Our 1:14 truck has a dummy air intake beside the windscreen, and it needs a rain cap on top. It is there for its looks: from a metre away it should read as a mushroom cap with an open gap underneath and a clamp screw. 200 a year.

The upright pipe is 8 mm outside, and its top is the datum. The cap goes on from above and may cover the top 5 mm. A thin wire stay meets the pipe 10 mm below the top. The cab roof's front edge passes 17 mm from the pipe's axis.

Owners will grab it and knock it against doorways. It sees sun and rain, and must look right beside a painted cab.

At 200 a year, an undercut cap isn't worth a mould. I print it in PA12 powder, which is tough enough for knocks and takes paint.

The cap is a mushroom, 12 mm high and 30.1 mm across the rounded rim. That leaves 1.9 mm to the roof's edge. A socket of 8.2 mm, 5 mm deep, goes over the pipe with 0.1 mm a side for glue. The rim is level with the socket's mouth, 5 mm above the stay.

Between the 12 mm collar round the socket and the skirt, a ring-shaped hollow runs 9 mm up. It gives the open gap that the eye expects, and it is wide enough at the bottom for loose powder to fall out. The skirt is 2.3 mm thick at the rim, so it survives being grabbed. Rounded edges at rim and crown help the paint to hold.

The clamp screw is only a round head, 2.4 mm across, printed on the skirt and standing about 1 mm proud.

CAD program (CadQuery, mm):

```python
"""Snorkel cap. z = 0 is the rim and the socket's mouth, 5 mm below the pipe's top."""

import cadquery as cq

profile = [(4.1, 0), (6, 0), (6, 9), (10, 9), (13, 0), (15.3, 0), (12, 12), (0, 12), (0, 5), (4.1, 5)]

part = (
    cq.Workplane("XZ")
    .polyline(profile)
    .close()
    .revolve(360, (0, 0), (0, 1))
    .edges(cq.selectors.RadiusNthSelector(-1))
    .fillet(0.8)
    .faces(">Z")
    .edges()
    .fillet(2.5)
)

# screw head, printed on
screw_head = cq.Workplane("XZ", origin=(0, -12.5, 6.5)).circle(2.4 / 2).extrude(2)

result = part.union(screw_head)
```
